Please design the vertical shaft that takes drive from a worm wheel down to a bevel pinion in a robot sweeper. All heights are from the shaft's lower end. The pinion occupies 0 to 4.5 mm and the worm wheel's hub 20.9 to 25.8 mm; both have 1.98 mm bores, are pressed on from the ends and must stop at exactly those heights. Between them the shaft turns in a plastic bore that is 3.2 mm wide at its foot, at 4.65 mm. The upper bearing is a 2.2 mm hole from 26.3 to 29.8 mm. Torque is 9 N·mm in running and 40 N·mm at stall, when the worm also pushes sideways with about 5.7 N at 20.3 mm and the pinion's teeth with 11.5 N at 0.3 mm. It turns at 167 rpm in grease. Volume is 200,000 a year.

Both gears must stop at set heights, so the shaft gets a shoulder for each. It is 3 mm in diameter from 4.5 to 20.9 mm and 2 mm at both ends, 30 mm long in all. The thick middle also fits the 3.2 mm bearing, and the upper end runs in the 2.2 mm hole.

Cold heading suits this: the ends are extruded from 3 mm wire in a closed die, with almost no waste, where turning would cut the metal away. C10C steel forms easily and is strong enough. At stall the 2 mm section sees a shear stress of 16 × 40 / (π × 2³) = 25 MPa, and the pinion's 11.5 N, 4.2 mm below the lower shoulder, adds about 62 MPa of bending.

The ends are knurled under the two hubs, so that the press fits can carry torque. The knurls swell the ends by 0.15 mm, to 2.15 mm across; the model leaves them out and shows plain 2 mm ends. Above the worm wheel's hub the shaft stays plain, to run in its bearing. A 0.2 mm chamfer at each end starts the hubs.

The model, in CadQuery:

```python
"""Spindle. The pinion and the worm wheel are each pressed on a knurled end, up to its shoulder. The knurls are not drawn."""

import cadquery as cq

SHAFT_D = 2
PIN_CHAMFER = 0.2
IDLER_Z = 4
IDLER_D = 20
RIDE_HEIGHT = IDLER_D / 2 - IDLER_Z
WHEEL_D = 22
WEB_T = 1.4
AXLE_Z = WHEEL_D / 2 - RIDE_HEIGHT
WORM_WHEEL_W = 4
MITRE_TOE = 3.2
PINION_HUB = 7.7
SPINDLE_D, SPINDLE_Z, SPINDLE_L = 3, AXLE_Z + MITRE_TOE, 30
MOTOR_Z = 28.5
WORM_WHEEL_Z0 = MOTOR_Z + WORM_WHEEL_W / 2 - WEB_T

lower, upper = AXLE_Z + PINION_HUB - SPINDLE_Z, WORM_WHEEL_Z0 - SPINDLE_Z

body = cq.Workplane("XY", origin=(0, 0, lower)).circle(SPINDLE_D / 2).extrude(upper - lower)

spindle = (
    cq.Workplane("XY")
    .circle(SHAFT_D / 2)
    .extrude(SPINDLE_L)
    .edges("%CIRCLE")
    .chamfer(PIN_CHAMFER)
    .union(body)
)

result = spindle
```
